The hinged lid and the plastic roof of a floor robot need a support on the left, standing on a steel deck whose top is 448 mm above the floor. With x from the nose and y to the side of the middle, two M5 screws go down through the deck into threads at x 445 and 537, y 262. The roof rests at z 553 and takes an M4 screw at (455, 208). The lid's hinge stands at the same height, with M4 screws at (520, 180) and (542, 180), all driven from above with no access beneath. A filter hood fills the deck inward of y 248. The hinge's friction is 3.5 N m, and someone may press on the roof with 100 N. 1,000 a year.

The fixings at the top lie over the filter hood and those at the foot lie outside it, so the post has to step outward: a foot, an upright and a top flange. That is two bends in one laser-cut strip of 3 mm S235, zinc-plated.

The upright's inner face is at y 249, just clear of the hood. The strip is 122 mm wide, from x 430 to 552, which takes in all five screws and stands edge-on to the hinge's twist. A hand's 100 N at the hinge, 70 mm in from the upright, gives 7 N m. At the upright's 50 mm hole the section is 72 × 3 mm, which sees about 65 MPa.

Nobody can hold a nut under the flange, so its three holes are 5.4 mm, for M4 clinch nuts pressed in before assembly. The foot has 5.5 mm holes for the deck's screws, and the upright's hole sits in its middle.

The part in CadQuery (millimetres):

```python
"""Left roof post, where it stands in the robot: x runs back from the nose, z up from the floor, and the left side is -y."""

import cadquery as cq

HINGE_Y = 154
PLATE, SHEET = 3, 2
CLINCH = {4: (5.4, 7.9, 2), 5: (6.4, 8.7, 2), 6: (8.7, 11, 4)}  # clinch nuts by thread: hole, outside, height
M4_NUT = CLINCH[4][0]
SIDE_Y = 272
TOP_Z = 446
POST_X, POST_Y, POST_TOP = (430, 552), 249, 553
DECK_SCREW_Y, DECK_SCREW_X = 262, (445, 537)
SURROUND_EAR = (455, 208)
HINGE_BASE_SCREWS = [(520, 180), (542, 180)]

DECK_TOP = TOP_Z + SHEET


def make_left_roof_post():
    mid_x = sum(POST_X) / 2
    inner, outer = -POST_Y, -POST_Y - PLATE
    near = cq.selectors.NearestToPointSelector

    post = (
        cq.Workplane("YZ", origin=(POST_X[0], 0, 0))
        .polyline([
            (-SIDE_Y - 1, DECK_TOP),
            (inner, DECK_TOP),
            (inner, POST_TOP - PLATE),
            (-HINGE_Y - 8, POST_TOP - PLATE),
            (-HINGE_Y - 8, POST_TOP),
            (outer, POST_TOP),
            (outer, DECK_TOP + PLATE),
            (-SIDE_Y - 1, DECK_TOP + PLATE),
        ])
        .close()
        .extrude(POST_X[1] - POST_X[0])
    )

    # bent to an inside radius of one thickness
    post = post.edges(
        near((mid_x, outer, DECK_TOP + PLATE)) + near((mid_x, inner, POST_TOP - PLATE))
    ).fillet(PLATE)
    post = post.edges(
        near((mid_x, inner, DECK_TOP)) + near((mid_x, outer, POST_TOP))
    ).fillet(2 * PLATE)

    deck_holes = (
        cq.Workplane("XY", origin=(0, 0, DECK_TOP))
        .pushPoints([(x, -DECK_SCREW_Y) for x in DECK_SCREW_X])
        .circle(5.5 / 2)
        .extrude(PLATE)
    )
    nut_holes = (
        cq.Workplane("XY", origin=(0, 0, POST_TOP))
        .pushPoints([(x, -y) for x, y in [SURROUND_EAR, *HINGE_BASE_SCREWS]])
        .circle(M4_NUT / 2)
        .extrude(-PLATE)
    )
    web_hole = (
        cq.Workplane("XZ", origin=(mid_x, inner, (DECK_TOP + POST_TOP) / 2))
        .circle(50 / 2)
        .extrude(PLATE)
    )
    return post.cut(deck_holes).cut(nut_holes).cut(web_hole)


result = make_left_roof_post()
```
